Each of two worm drives is adjusted through a round mouth in its casting. Between adjustments the mouth must be shut against coolant from outside and oil from inside.

- Mouth: a flat-bottomed seat Ø106, 8.8 mm deep in one casting and 5 mm deep in the other. A Ø86 bore continues below it, with nothing in it for the first 35 mm.
- Four M4 threads, 8 mm deep, on Ø96 at 90° steps.
- A rubber gasket, Ø105 outside and Ø86 inside, is squeezed to 0.8 mm. It must not slip into the bore during fitting.
- In the deeper seat nothing may stand above the casting. In the other, 3 mm may.
- One drive tilts, so oil can lie against the cap. There is no other pressure.
- 120 a year, one part for both places.

Because the gasket has to be kept in place, the cap has a spigot as well as a flange, and that makes it a turned part. It is cut from mild steel bar in two chuckings and painted. The spigot is masked and stays bare, as primer and paint can be 0.1 mm thick and would take up its play.

The spigot is Ø85.8 and 3 mm long. It passes through the gasket and 2.2 mm into the Ø86 bore, so it centres both with 0.1 mm of play a side.

The flange is Ø105, 0.5 mm clear of the seat all round, and 6 mm thick. It lies 2 mm below the surface in the deep seat and stands 1.8 mm proud in the shallow one. The screws are 68 mm apart, and the thick flange keeps the gasket pressed between them. Their heads are countersunk.

CAD program (build123d, mm):

```python
"""Worm cap."""

from dataclasses import dataclass
from math import cos, dist, radians, sin, tan
from build123d import *

SLIP = 0.1  # play of the spigot in its bore, a side
WORM_CAP_D = 106
WORM_CAP_THICK = 6
WORM_CAP_CIRCLE = 96
CASE_FLANGE_D = 84
DOWN = (0, 0, -1)
CLEARANCE = {3: 3.4, 4: 4.5, 5: 5.5, 6: 6.6, 8: 9, 10: 11, 12: 13.5, 16: 17.5}
DRILL_POINT = 0.3  # of the diameter, at 118 degrees
COUNTERBORE = {4: 8, 5: 10, 6: 11, 8: 14, 10: 18, 12: 22, 16: 26}


def polar(r, angle, centre=(0, 0)):
    return centre[0] + r * cos(radians(angle)), centre[1] + r * sin(radians(angle))


def circle_of(d, angles, z):
    return [(*polar(d / 2, a), z) for a in angles]


def corners(a0, a1, b0, b1, inset=0):
    return [(a0 + inset, b0 + inset), (a1 - inset, b0 + inset), (a1 - inset, b1 - inset), (a0 + inset, b1 - inset)]


def outline(points, radius=0):
    """A polygon whose corners are rounded; a third number at a point is that corner's own radius."""
    if sum(p[0] * q[1] - q[0] * p[1] for p, q in zip(points, points[1:] + points[:1])) < 0:
        points = points[::-1]
    ends, edges = [], []
    for before, here, after in zip(points[-1:] + points[:-1], points, points[1:] + points[:1]):
        p, r = Vector(here[:2]), here[2] if len(here) > 2 else radius
        u, v = (Vector(before[:2]) - p).normalized(), (Vector(after[:2]) - p).normalized()
        half = radians(u.get_angle(v)) / 2
        ends.append((p + u * r / tan(half), p + (u + v).normalized() * (r / sin(half) - r), p + v * r / tan(half), r))
    for (start, middle, end, r), following in zip(ends, ends[1:] + ends[:1]):
        if r:
            edges.append(Edge.make_three_point_arc(start, middle, end))
        if (following[0] - end).length > 1e-6:
            edges.append(Edge.make_line(end, following[0]))
    return Face(Wire(edges))


def span(a0, a1, b0, b1, radius=0):
    return outline(corners(a0, a1, b0, b1), radius)


@dataclass(frozen=True)
class Turned:
    """A round piece along z: from start, each step is (diameter, z at its end); a groove is (root diameter, z, z)."""
    start: float
    outside: list
    inside: list = ()
    grooves: list = ()
    inner_grooves: list = ()
    chamfer: float = 0.5
    coned: float = None  # the step of this diameter is chamfered right down to its neighbours
    ramp: tuple = ()  # radial and axial size of a seal's lead-in, outside at the start

    @property
    def end(self):
        return self.outside[-1][1]

    def line(self, inner=False):
        """Radius and z along the outside or the bore, with every outward edge chamfered."""
        steps, sign = (self.inside, -1) if inner else (self.outside, 1)
        points, z = [], self.start
        for k, (d, end) in enumerate(steps):
            drops = [sign * (d - steps[n][0]) / 2 if 0 <= n < len(steps) else 9 for n in (k - 1, k + 1)]
            first, last = (drop if d == self.coned else min(self.chamfer, drop) if drop > 0.2 else 0 for drop in drops)
            points += [(d / 2 - sign * first, z)] * bool(first) + [(d / 2, z + first), (d / 2, end - last)] + [(d / 2 - sign * last, end)] * bool(last)
            z = end
        if self.ramp and not inner:
            points[:2] = [(steps[0][0] / 2 - self.ramp[0], self.start), (steps[0][0] / 2, self.start + self.ramp[1])]
        return points[:1] + [p for p, before in zip(points[1:], points) if dist(p, before) > 1e-6]

    def section(self):
        face = outline(self.line() + (self.line(True)[::-1] or [(0, self.end), (0, self.start)]))
        for d, z0, z1 in self.grooves:
            face -= span(d / 2, max(step[0] for step in self.outside), z0, z1) & span(0, next(s[0] for s in self.outside if s[1] >= z1) / 2 + 1, z0, z1)
        for d, z0, z1 in self.inner_grooves:
            face -= span(0, d / 2, z0, z1)
        return Plane.XZ * face


@dataclass(frozen=True)
class Holes:
    """Like holes: their mouths, the way into the metal, the drilled size, and what is done to them after."""
    name: str
    at: list
    way: tuple
    d: float
    depth: float
    through: bool = False
    tap: float = 0
    pitch: float = 0
    thread: float = 0
    head: tuple = ()  # counterbore: diameter, depth
    sink: float = 0  # countersink, 90 degrees
    reamed: bool = False
    pointed: bool = False  # the counterbore ends in the point of a twist drill

    def places(self, above=0):
        """Where a screw bears: on the mouth or on the floor of the counterbore."""
        sunk = (self.head[1] if self.head else 0) - above
        return [Plane(Vector(p) + Vector(self.way) * sunk, z_dir=-Vector(self.way)).location for p in self.at]


def clear(name, size, at, way, depth, sunk=0, countersunk=False):
    return Holes(name, at, way, CLEARANCE[size], depth, True, head=(COUNTERBORE[size], sunk) if sunk else (), sink=2.24 * size * countersunk)


def drill(*tables, above=2):
    """Cuts tables of holes out of the piece that is being built."""
    cutters = []
    for holes in tables:
        steps = [s for s in (holes.head, (holes.tap, holes.thread), (holes.d, holes.depth + holes.through / 2)) if s and s[0]]
        if holes.through and holes.tap:
            steps = steps[:-2] + [(holes.tap, steps[-1][1])]
        points, z = [(0, -above)], -above
        if holes.sink:
            z = (holes.sink - steps[0][0]) / 2
            points += [(holes.sink / 2, -above), (holes.sink / 2, 0)]
        for d, depth in steps:
            points += [(d / 2, z), (d / 2, depth)]
            z = depth + holes.pointed * DRILL_POINT * (d - holes.d)
        cutter = Solid.revolve(Plane.XZ * outline(points + [(0, z)]), 360, Axis.Z)
        cutters.append([cutter.moved(Plane(p, z_dir=holes.way).location) for p in holes.at])
    for same in cutters:
        add(same, mode=Mode.SUBTRACT)


def turned_piece(shape, *tables):
    with BuildPart() as piece:
        revolve(shape.section(), Axis.Z)
        drill(*tables, above=0.3)
    return piece.part


JACK_ANGLES = (45, 135, 225, 315)
WORM_CAP_HOLES = clear("screws", 4, circle_of(WORM_CAP_CIRCLE, JACK_ANGLES, WORM_CAP_THICK), DOWN, WORM_CAP_THICK, countersunk=True)
WORM_CAP = Turned(-3, [(CASE_FLANGE_D + 2 - 2 * SLIP, 0), (WORM_CAP_D - 1, WORM_CAP_THICK)])

result = turned_piece(WORM_CAP, WORM_CAP_HOLES)
```
